- Fixes the end of a cable conduit to a robot's tool, so that it turns with the tool. The fitter must be able to set it at any angle round the tool axis.
- Datum: wrist centre; x along the tool axis, y toward the conduit, z square to both.
- It sits on a smooth aluminium skirt, 68 mm outside and 3 mm thick, from x 46 to 69. The skirt has no holes and must get none.
- A flat bracket, 32 wide, bears on it at x 54 and carries the conduit. Its four 4.5 mm holes are at y 48 and 68, z 0 and −18.
- The conduit's axis is 129 mm from the tool axis. A hand may pull there with 200 N.
- The robot's fork swings past behind: keep x above 45, and stay small round the axis.
- Dry polishing dust. 800 a year.

Any angle and no holes means a friction clamp: a slit ring, milled from 6061 plate and powder-coated. It is 8 mm thick, filling x 46 to 54.

The hand's pull tries to turn it with 200 × 0.129 = 26 N m. One M4 screw at about 3 kN presses each half of the ring on the skirt with twice that. With friction of 0.15 it holds 0.15 × 12,000 × 0.034 = 61 N m, more than double. A pull along the axis tips the ring instead; that needs a test.

The bore is 68.05 mm, so it slides on freely and closes with little bending. It must be masked from the powder: a coat of 0.06 mm would leave 67.93 mm, too tight for the skirt. The threads and the seat under the clamp screw's head are masked too, as a coat would clog the first and creep under the second. The ring is 7 mm thick radially, which keeps it to 82 mm across. Two lugs beside a 3.4 mm slit rise to 50 mm from the axis; one has a clear hole, the other the thread, so no nut is needed.

The arm for the bracket is 32 mm wide like the bracket and reaches to y 76, with four M4 threads through its full 8 mm.

The model, in CadQuery:

```python
"""Wrist clamp."""

import math
import cadquery as cq

LEAD_IN = 0.4
CLEAR = {2.5: 2.9, 3: 3.4, 4: 4.5, 5: 5.5, 6: 6.6, 8: 9}


def polar(radius, angle, centre=(0, 0)):
    return centre[0] + radius * math.cos(math.radians(angle)), centre[1] + radius * math.sin(math.radians(angle))


def wire(plane, outline):
    """The lines and arcs of an outline. An outline lists the circles that it wraps, anticlockwise; a hollow one has a negative radius."""
    pairs = list(zip(outline, outline[1:] + outline[:1]))
    normals = [math.degrees(math.atan2(q[1] - p[1], q[0] - p[0]) - math.acos((p[2] - q[2]) / math.dist(p[:2], q[:2]))) for p, q in pairs]
    drawn = plane.moveTo(*polar(outline[0][2], normals[-1], outline[0]))
    for i, (p, start, end) in enumerate(zip(outline, normals[-1:] + normals[:-1], normals)):
        r = p[2]
        sweep = (end - start) % 360 if r > 0 else -((start - end) % 360)
        if i:
            drawn = drawn.lineTo(*polar(r, start, p))
        drawn = drawn.threePointArc(polar(r, start + sweep / 2, p), polar(r, start + sweep, p))
    return drawn.close()


CLAMP_X, CLAMP_R, CLAMP_ARM, CLAMP_LUG_HALF, CLAMP_LUG_TOP = (46, 54), 41, 76, 14, 50
ADAPTER_D = 68
WRIST_BRACKET_Z = -9
WRIST_BRACKET_HALF = 16
CLAMP_SCREWS = [(y, WRIST_BRACKET_Z + z) for y in (48, 68) for z in (-9, 9)]
CLAMP_BOLT = [(sum(CLAMP_X) / 2, CLAMP_LUG_TOP - 5)]
CLAMP_LOW, CLAMP_HIGH, CLAMP_BLEND = WRIST_BRACKET_Z - WRIST_BRACKET_HALF, WRIST_BRACKET_Z + WRIST_BRACKET_HALF, 4.2
WRIST_CLAMP = [
    (0, 0, CLAMP_R),
    (35, CLAMP_LOW - CLAMP_BLEND, -CLAMP_BLEND),
    (CLAMP_ARM - 3, CLAMP_LOW + 3, 3),
    (CLAMP_ARM - 3, CLAMP_HIGH - 3, 3),
    (44, CLAMP_HIGH + CLAMP_BLEND, -CLAMP_BLEND),
    (0, 0, CLAMP_R),
    (CLAMP_LUG_HALF + CLAMP_BLEND, 41.5, -CLAMP_BLEND),
    (CLAMP_LUG_HALF - 1.5, CLAMP_LUG_TOP - 1.5, 1.5),
    (-CLAMP_LUG_HALF + 1.5, CLAMP_LUG_TOP - 1.5, 1.5),
    (-CLAMP_LUG_HALF - CLAMP_BLEND, 41.5, -CLAMP_BLEND),
]

piece = wire(cq.Workplane("YZ", origin=(CLAMP_X[0], 0, 0)), WRIST_CLAMP).extrude(CLAMP_X[1] - CLAMP_X[0])

# bore
bore_d = ADAPTER_D + 0.05
piece = piece.faces(">X").workplane(origin=(0, 0, 0)).hole(bore_d)
piece = (
    piece.faces(">X")
    .edges("%CIRCLE")
    .filter(lambda e: abs(e.radius() - bore_d / 2) < 1e-4)
    .chamfer(LEAD_IN)
)

# bracket screws
piece = piece.faces(">X").workplane(origin=(0, 0, 0)).pushPoints(CLAMP_SCREWS).hole(4)

# slit
slit = (
    cq.Workplane("XY", origin=(sum(CLAMP_X) / 2, 0, ADAPTER_D / 2 - 4))
    .box(10, 2 * 1.7, 25, centered=(True, True, False))
)
piece = piece.cut(slit)

# clamp screw and clamp thread, each from the slit out through its lug
clamp_screw = cq.Workplane("XZ").pushPoints(CLAMP_BOLT).circle(CLEAR[4] / 2).extrude(CLAMP_LUG_HALF + 1)
clamp_thread = cq.Workplane("XZ").pushPoints(CLAMP_BOLT).circle(4 / 2).extrude(-CLAMP_LUG_HALF - 1)
piece = piece.cut(clamp_screw).cut(clamp_thread)

result = piece
```
